Where a robot's cable harness leaves a casting for a free loop, it is clamped in a bought split grip. This part carries the grip beside the casting. Datum: the harness axis.

- Grip: flange 108 mm along y and 60 mm along x, with a sleeve 50 mm in diameter that passes through the part. Two M6 screws at (0, ±44).
- Casting: a flat seat at least 64 mm wide, from x = −44 to −72. Two M8 screws at (−58, ±18).
- The harness is 22 mm thick and already has its plugs on, so it can't be threaded through a closed hole.
- Load: 100 N from the moving loop, in any direction.
- 3,000 a year, for dusty indoor use.

The harness can't be threaded, so the plate has a 32 mm slot from its free edge into the middle, wide enough for the 22 mm bundle. The 52 mm hole behind it leaves 1 mm round the grip's sleeve.

I use 6.35 mm S235, laser-cut, tapped and painted. Strength doesn't set the thickness: at the seat's edge, 100 N × 44 mm over a 95 mm width gives about 7 MPa. The M6 threads do, since they want about one diameter of steel; loose nuts behind the plate would be awkward in service.

The plate is 112 mm wide, so it reaches past both ends of the grip's flange. It narrows toward the seat, where only the two M8 screws need it. The outer corners are rounded to 14 mm, because cables move past them.

CAD program (FreeCAD, mm):

```python
"""Grip plate."""

import FreeCAD as App
import Part
from FreeCAD import Vector

THICK = 6.35
CLEAR = {3: 3.4, 4: 4.5, 5: 5.5, 6: 6.6, 8: 9, 10: 11, 12: 13.5, 20: 22}


def grid(xs, ys):
    return [(x, y) for x in xs for y in ys]


def both(v):
    return -v, v


def mirrored(half):
    """An outline from its half on the +y side."""
    return [*half, *((x, -y) for x, y in reversed(half) if y)]


def outline(points, thickness, radius):
    """A plate of one polygon, with rounded corners."""
    corners = [Vector(x, y, 0) for x, y in points]
    face = Part.Face(Part.makePolygon([*corners, corners[0]]))
    plate = face.extrude(Vector(0, 0, thickness))
    upright = [e for e in plate.Edges if e.BoundBox.ZLength > thickness / 2]
    return plate.makeFillet(radius, upright)


def discs(d, spots=((0, 0),)):
    return [Part.makeCylinder(d / 2, THICK + 2, Vector(x, y, -1)) for x, y in spots]


GRIP_SPOTS = [(0, -44), (0, 44)]
GRIP_HOLE = 52
GRIP_PLATE_SPOTS = grid([-58], both(18))
GRIP_TAPS = discs(6, GRIP_SPOTS)
GRIP_SLOT = 32


def grip_plate():  # the harness is laid in through its slot
    plate = outline(mirrored([(32, 56), (-30, 56), (-72, 30)]), THICK, 14)
    slot = Part.makeBox(GRIP_HOLE, GRIP_SLOT, THICK + 2, Vector(0, -GRIP_SLOT / 2, -1))
    for tool in [*discs(CLEAR[8], GRIP_PLATE_SPOTS), *discs(GRIP_HOLE), slot, *GRIP_TAPS]:
        plate = plate.cut(tool)
    return plate.removeSplitter()


result = grip_plate()
Part.show(result)
```
